- Joins the hand ring of a subsea release screw to the screw's top. A robot wrist turns the ring with up to 80 N m, either way.
- Datum: the hub's underside, on the screw's axis.
- Screw: right-hand M20 x 2.5 up to 17 mm, then a plain end of 16.5 mm diameter up to 25 mm. At 10 mm height its side has a blind hole, 8.2 mm wide and 4.6 deep, for a lock.
- Ring: an upright hoop of 12 mm rod. Its two ends meet the hub from opposite sides, with their centres about 23 mm up, and are cut to fit it. The lock hole faces square to the hoop.
- Turning the ring clockwise releases the anchor. At the end of travel the underside lands on a 35 mm bronze boss.
- Seawater, bright colour for the cameras.
- One per tool, 60 a year.

Torque has to pass both ways through a joint that can still be taken apart. I screw the hub down on the screw until the plain end bottoms in a blind bore 25 mm deep. Releasing, the heavy direction, then only tightens it. For the other direction, a radial M8 thread at 10 mm height takes a set screw that enters the blind hole and keeps the hub from unscrewing. The angle at which the hub bottoms is left to chance, so the blind hole is drilled last: with the hub tight, a pointed M8 set screw marks the release screw's side through the radial thread. The hub comes off, the hole is drilled on the mark, and the hub is tightened again until the two line up.

The main thread runs 21 mm deep, 4 more than the screw's, so the screw bottoms on its end and not in the thread.

The hub is turned from stainless steel 316, 30 mm across, with 5 mm of wall round the thread. It is 31 mm high: the rod's upper side reaches 29, just where the 2 mm rounding of the top edge begins. The ring is welded on before both threads are tapped, so weld shrinkage can't spoil them. The weldment is painted orange.

CAD program (OpenSCAD, mm):

```openscad
// Hub.

$fn = 96;

SCREW_D = 20;
HUB_TAP_DEPTH = 21;
HUB_DEPTH = 25;
HUB_D = 30;
HUB_H = 31;
HUB_R = 2;
CROSS_SCREW_D = 8;
CROSS_SCREW_Z = 10;
LEAD_IN = 0.5;
TAP_DRILL = 17.5;
eps = 0.01;

// Round body with a filleted top rim and a chamfered bottom rim.
module body() {
    rotate_extrude()
        polygon(concat(
            [[0, 0], [HUB_D / 2 - LEAD_IN, 0], [HUB_D / 2, LEAD_IN]],
            [for (i = [0 : 24])
                let (a = i * 90 / 24)
                [HUB_D / 2 - HUB_R + HUB_R * cos(a), HUB_H - HUB_R + HUB_R * sin(a)]],
            [[0, HUB_H]]
        ));
}

module hub() {
    difference() {
        body();

        // Tapped bore, open at the bottom.
        translate([0, 0, -eps])
            cylinder(d = TAP_DRILL, h = HUB_DEPTH + eps);
        translate([0, 0, -eps])
            cylinder(d = SCREW_D, h = HUB_TAP_DEPTH + eps);

        // Cross screw, through the -y wall only.
        translate([0, 0, CROSS_SCREW_Z])
            rotate([90, 0, 0])
                cylinder(d = CROSS_SCREW_D, h = HUB_D / 2 + eps);
    }
}

hub();
```
